Design a propeller for a racing quadcopter that turns anticlockwise, seen from above, and lifts 16 N at 30,000 rpm. The motor has 0.2 N m at peak.

It slips over a 5 mm shaft and stands on a flat seat 10.6 mm across; take that seat as the datum. An M5 nut with an 11.8 mm flange clamps it from above, and the stud leaves 7 mm for the hub. Outside the seat the motor's top, its bell, slopes away, and no blade may touch it: it lies 0.4 mm below the seat at a radius of 5.7 mm, 1.2 mm at 10.5 mm, 2.3 mm at 12.7 mm and 3.9 mm at 14 mm, where the motor's side drops straight down. The next propeller's axis is 132 mm away, so stay inside a radius of 65 mm.

Blades hit gates and grass, and should bend before they shatter. Pilots use them up quickly: 8,000 a year of this hand, all alike in balance.

Toughness and repeatable balance point to injection-moulded polycarbonate. The diameter is 127 mm, which leaves 5 mm between neighbouring discs.

Three blades have a pitch of 109 mm outside a radius of about 25 mm. Further in, that pitch would stand them too steeply, so the angle stops at 35° and flattens toward the hub to clear the motor. Thickness falls from about 3.8 mm at the hub to 1 mm at the tip, with only the trailing edge thinner, so the melt reaches the end. A slight upward rake lets the spin's pull counter the bending by thrust.

The hub is 13.2 mm across and 7 mm high, with a 5.1 mm bore. Six pockets, 3.5 mm deep from above, avoid a thick lump that would sink. A rib stands behind each blade, and the lower half stays solid on the seat. Root fillets are 1 mm. Thrust and root strength are to be tested.

CAD program (CadQuery, mm):

```python
"""Propeller CCW. The hub is barrelled for draft, solid where it sits on the bell, and cored from above between ribs."""

import math
import cadquery as cq

BLADES, PROP_D, PROP_PITCH = 3, 127, 109
BLADE_STEEPEST, BLADE_SHANK = 35, 14.5  # the blade's largest angle, and the radius inside which it flattens to clear the bell
BLADE_CAMBER, BLADE_RAKE = 0.04, 0.025  # the rake lets the pull of the spin cancel the bending by thrust
BLADE_TAIL = 0.8
BLADE_ROWS = [(4, 3.8, 3.4, 4.4), (6.5, 4.7, 4.1, 3.8), (9.5, 5.8, 5.2, 3.1), (14.5, 6.8, 6.7, 2.2), (19.5, 7.1, 7.5, 1.7), (24.5, 7.2, 7.4, 1.5), (29.5, 7.1, 6.7, 1.4),
              (34.5, 6.8, 5.7, 1.3), (39.5, 6.5, 5, 1.2), (44.5, 6, 4.4, 1.15), (49.5, 5.2, 3.8, 1.1), (54.5, 4, 3.4, 1.05), (59.5, 2.4, 3.1, 1),
              (64, 0, 2.3, 1)]  # radius, to the leading edge, to the trailing edge, thickness
HUB_D, HUB_H, HUB_BORE, HUB_BARREL, ROOT_FILLET = 13.2, 7, 5.1, 0.15, 1  # slips over the standard 5 mm shaft
POCKETS, POCKET_R, POCKET_W, POCKET_ARC, POCKET_DEPTH, POCKET_DRAFT = 6, 4.7, 1.2, 28, 3.5, 1  # a rib stands behind each blade


def polar(radius, angle):
    return radius * math.cos(math.radians(angle)), radius * math.sin(math.radians(angle))


def blade_angle(radius):
    return min(math.atan(PROP_PITCH / (2 * math.pi * radius)), math.radians(BLADE_STEEPEST) * min(1, radius / BLADE_SHANK))


def camber_point(row, aft):
    """(y, z) on the camber line of a blade along x that turns anticlockwise; aft is 0 at the nose and 1 at the trailing edge. The sections' centroids lie on the rake line."""
    radius, lead, trail, _ = row
    width, angle = lead + trail, blade_angle(radius)
    camber = BLADE_CAMBER * width / math.cos(angle) ** 2 * (4 * aft * (1 - aft) - 0.8)
    return lead - aft * width, HUB_H / 2 + BLADE_RAKE * (radius - HUB_D / 2) + (0.45 - aft) * width * math.tan(angle) + camber


def skin_point(row, turn):
    """turn runs from -90 at the trailing edge along the face to 0 at the round nose, and along the back to 90."""
    radius, lead, trail, thickness = row
    (fore, side), edge = polar(1, turn), max(BLADE_TAIL, thickness - 2)
    body = 1.3 * (thickness / math.cos(blade_angle(radius)) - 0.2 * edge) * side * fore**2
    tail = edge / 2 * side**3 * math.tanh(fore * math.sqrt((lead + trail) / edge))
    y, z = camber_point(row, side**2)
    return y, z + body + tail


def blade_section(row):
    points = [skin_point(row, (45 + 7.5 * k) % 180 - 90) for k in range(24)]
    aerofoil = cq.Workplane("YZ", origin=(row[0], 0, 0)).spline(
        points, periodic=True, parameters=list(range(len(points) + 1)), makeWire=True
    )
    return aerofoil.val()


bore, end = -HUB_BORE / 2, HUB_BARREL - HUB_D / 2
blade = cq.Workplane(obj=cq.Solid.makeLoft([blade_section(row) for row in BLADE_ROWS])).intersect(
    cq.Workplane("XY").cylinder(4 * HUB_H, PROP_D / 2).rotate((0, 0, 0), (0, 0, 1), 180)
)

propeller = (
    cq.Workplane("XZ")
    .moveTo(end, 0)
    .lineTo(bore, 0)
    .lineTo(bore, HUB_H)
    .lineTo(end, HUB_H)
    .threePointArc((-HUB_D / 2, HUB_H / 2), (end, 0))
    .close()
    .revolve(360, (0, 0), (0, 1))
)
for k in range(BLADES):
    propeller = propeller.union(blade.rotate((0, 0, 0), (0, 0, 1), k * 360 / BLADES))
propeller = propeller.edges("%BSPLINE").filter(lambda e: e.Center().Length < HUB_D).fillet(ROOT_FILLET)

inner, outer = POCKET_R - POCKET_W / 2, POCKET_R + POCKET_W / 2
pocket = (
    cq.Workplane("XY", origin=(0, 0, HUB_H))
    .moveTo(*polar(inner, -POCKET_ARC / 2))
    .threePointArc((inner, 0), polar(inner, POCKET_ARC / 2))
    .tangentArcPoint(polar(outer, POCKET_ARC / 2), relative=False)
    .threePointArc((outer, 0), polar(outer, -POCKET_ARC / 2))
    .tangentArcPoint(polar(inner, -POCKET_ARC / 2), relative=False)
    .close()
    .extrude(-POCKET_DEPTH, taper=POCKET_DRAFT)
)
for k in range(POCKETS):
    propeller = propeller.cut(pocket.rotate((0, 0, 0), (0, 0, 1), (k + 0.5) * 360 / POCKETS))
propeller = propeller.faces("|Z").faces(">Z[1]").edges().fillet(POCKET_W / 3)

result = propeller
```
